At each end of a motor's rotor a ring must stop the magnets from creeping along the core and support the end of the glass bandage wound over them, without drawing off their flux. It sits on a shaft seat of 30 s6 (0.035 to 0.048 mm over size) that runs on beyond the core, for 5.5 mm at one end and for 3 mm at the other, where a 2 mm relief and a collar follow, and lies against a core 49.8 mm across with magnets up to 63.8 mm. The rotor turns at 2,000 rpm and reaches 115 °C; with two to a motor, 6,000 are needed a year.

Steel would short-circuit the magnets at their ends, so the ring is of aluminium, 6061-T6, turned from bar in two chuckings.

The catch is heat. Between 20 and 115 °C the aluminium outgrows the shaft by about 0.034 mm on this diameter. A plain 30 H7 bore may start with only 0.014 mm of grip and would come loose. I bore it to 29.97 H7 instead: the least grip is then 0.044 mm cold, and 0.010 mm is left hot. At 200 °C the ring still slides on.

The outside is 63.8 mm, flush with the magnets, so the bandage runs over it without a step. It is 5 mm long, and all edges are broken by 0.5 mm.

The model, in FreeCAD:

```python
"""End ring."""

import FreeCAD as App
import Part
from FreeCAD import Vector

LEAD_IN = 0.5
ROTOR_D, BANDAGE_T = 64.6, 0.4
END_RING_T, END_RING_BORE = 5, 29.97  # tighter than the core, as aluminium outgrows the shaft when the rotor is hot


def half_section(points):
    """The face of a turned shape through corners (radius, z)."""
    corners = [Vector(r, 0, z) for r, z in points]
    return Part.Face(Part.makePolygon(corners + corners[:1]))


def bush(bore, outside, z0, z1, edge):
    """Half section of a ring whose edges are broken by edge."""
    r0, r1 = bore / 2, outside / 2
    return half_section([(r0 + edge, z0), (r1 - edge, z0), (r1, z0 + edge), (r1, z1 - edge), (r1 - edge, z1), (r0 + edge, z1), (r0, z1 - edge), (r0, z0 + edge)])


bore = END_RING_BORE
outside = ROTOR_D - 2 * BANDAGE_T
length = END_RING_T
edge = LEAD_IN

result = bush(bore, outside, 0, length, edge).revolve(Vector(0, 0, 0), Vector(0, 0, 1), 360)
Part.show(result)
```
